Someone rowing on a gym machine braces each foot against a sloping footrest, which is this part. It is welded to a 50 mm square post cut at 45°, whose face is 71 mm long down the slope and 50 mm wide. The sole needs support from about 45 mm above to 100 mm below the centre of that face. A foot presses with 500 N square to the surface, possibly right at the lower edge, and nothing may bend for good at 1.5 times that. Shoes can be damp, and the surface is wiped daily. Two go on each machine, 600 a year.

The lower edge decides the thickness. The tread is 150 long and reaches 102 below the post's centre, so 67 overhangs the post. There 500 × 66.6 = 33.3 N·m acts on a width of 65. In 5 mm plate that is 123 MPa, or 185 at 1.5 times the load, below the 235 of S235. In 4 mm it would be 192 and 288, and the plate would bend.

The width of 65 leaves a ledge of 7.5 on each side of the post for welding.

For grip, ten raised bars are embossed, each 22 × 5 on top and 1.2 high, in two rows and turned 45° left and right by turns. They resist slipping in any direction, and their sloping sides wipe clean. The plate is cut with corners of 5 radius, embossed, welded on and powder coated.

CAD program (FreeCAD, mm):

```python
"""Sloped tread. The origin is the middle of its underside, 27 down the slope from the centre of the post's face; x runs down the slope, z toward the foot."""

import FreeCAD as App
import Part
from FreeCAD import Vector

SLOPED_TREAD = (150, 65)
TREAD, TREAD_CORNER, RIB, RIB_HEIGHT, RIB_PITCH = 5, 5, (22, 5), 1.2, 30
Z = Vector(0, 0, 1)


def pair(middle, spacing):
    return [middle - spacing / 2, middle + spacing / 2]


def ribs(size):
    """Places of a tread's raised bars, each crosswise to its neighbours."""
    count = size[0] // RIB_PITCH
    return [((i - (count - 1) / 2) * RIB_PITCH, y, 45 if (i + j) % 2 else -45) for i in range(count) for j, y in enumerate(pair(0, RIB_PITCH))]


def rib():
    """A bar along y with round ends and 45 degree flanks, its foot on z = 0."""
    top = RIB[1] / 2
    foot = top + RIB_HEIGHT
    reach = (RIB[0] - RIB[1]) / 2
    end = Part.makeCone(foot, top, RIB_HEIGHT, Vector(0, reach, 0), Z, 180)
    profile = Part.makePolygon([
        Vector(-foot, -reach, 0),
        Vector(foot, -reach, 0),
        Vector(top, -reach, RIB_HEIGHT),
        Vector(-top, -reach, RIB_HEIGHT),
        Vector(-foot, -reach, 0),
    ])
    middle = Part.Face(profile).extrude(Vector(0, 2 * reach, 0))
    return middle.multiFuse([end, end.rotated(Vector(0, 0, 0), Z, 180)]).removeSplitter()


size = SLOPED_TREAD

part = Part.makeBox(size[0], size[1], TREAD, Vector(-size[0] / 2, -size[1] / 2, 0))
part = part.makeFillet(TREAD_CORNER, [e for e in part.Edges if e.BoundBox.ZLength > TREAD / 2])

for x, y, angle in ribs(size):
    bar = rib().rotated(Vector(0, 0, 0), Z, angle - 90).translated(Vector(x, y, 0))
    part = part.fuse(bar.translated(Vector(0, 0, TREAD))).cut(bar)

result = part.removeSplitter()
Part.show(result)
```
